Three keys on an exercise machine's console work switches on a circuit board underneath. Please design the piece between fingers and switches. The datum is the board's top face, at the middle switch; x is to the right, y up the panel.

- **Switches:** tops 5.4 mm high, at x = -42, 0 and 42 (the outer two at y = 0.5). They click within 0.6 mm.
- **Panel:** inner face at 12 mm, outer face at 14.5 mm.
- **Middle opening:** 34 mm wide at y = -9, widening to 58 mm at y = 6.
- **Outer openings:** from x = 25 to 51 at y = -5, and from 34 to 60 at y = 6; mirrored on the left. All three are 0.3 mm larger all round.
- **Screw posts:** 6.4 mm thick, at x = ±65.5, y = -7.

Fingers are sweaty, and each key must spring back by itself. The board is free for supports at x = ±57, y = -7 and x = ±22, y = 6. 20,000 consoles a year.

One soft moulding can be all three keys, their return springs and a splash guard. Silicone is elastic enough for that and isn't harmed by sweat.

A mat of 123 x 20 mm, 1.5 mm thick, lies against the panel's inside and joins the keys. It ends about 0.8 mm short of the screw posts. Four feet stand on the board at the free spots and hold the mat up against the panel.

The keys fill their openings with 0.3 mm of play at the root, and taper by 2 degrees so that they don't rub. They stand 1.2 mm proud. After a 0.6 mm press to the click they are still above the panel, so the finger feels the switch and not the panel's edge.

The left key is a mirror image of the right one, and rises 3.7 mm from the mat's upper face as the others do. A right key merely turned over to the left would point down from the mat: its opening would be empty, and the finger would find the mat 2.5 mm below the panel's outer face.

Under each key a 4 mm pin reaches down to its switch. Pins and feet widen by one degree a side toward the mat, so the piece comes out of a simple two-part mould.

The model, in CadQuery:

```python
"""Keypad. The brief's datum, on the board at the middle switch, lies at (0, -87, 0.5) here."""

import cadquery as cq

WALL = 2.5
PANEL_H = 15
KEYS = [[(17, -96), (29, -81), (-29, -81), (-17, -96)], [(25, -92), (51, -92), (60, -81), (34, -81)]]
SWITCHES, SWITCH_H, KEYPAD_FEET = [(-42, -86.5), (0, -87), (42, -86.5)], 5.4, [(-57, -94), (57, -94), (-22, -81), (22, -81)]
BOARD_TOP = 0.5


def prism(corners, z0, z1, draft=0):
    """An outline raised from z0 to z1; it narrows by draft on the way."""
    outline = cq.Sketch().polygon([*corners, corners[0]]).vertices().fillet(1)
    return cq.Workplane("XY", origin=(0, 0, z0)).placeSketch(outline).extrude(z1 - z0, taper=draft)


top = PANEL_H - WALL
middle_key, right_key = [prism(key, top, PANEL_H + 1.2, 2) for key in KEYS]
# The left key mirrors the right one, so that it too rises through the panel
left_key = right_key.mirror("YZ")

result = (
    cq.Workplane("XY", origin=(0, -88, top - 1.5))
    .box(123, 20, 1.5, centered=(True, True, False))
    .edges("|Z")
    .fillet(2)
    .union(middle_key)
    .union(right_key)
    .union(left_key)
)

for spots, foot in ((KEYPAD_FEET, BOARD_TOP), (SWITCHES, BOARD_TOP + SWITCH_H)):
    result = result.union(
        cq.Workplane("XY", origin=(0, 0, foot))
        .pushPoints(spots)
        .circle(4 / 2)
        .extrude(top - 1 - foot, taper=-1)
    )
```
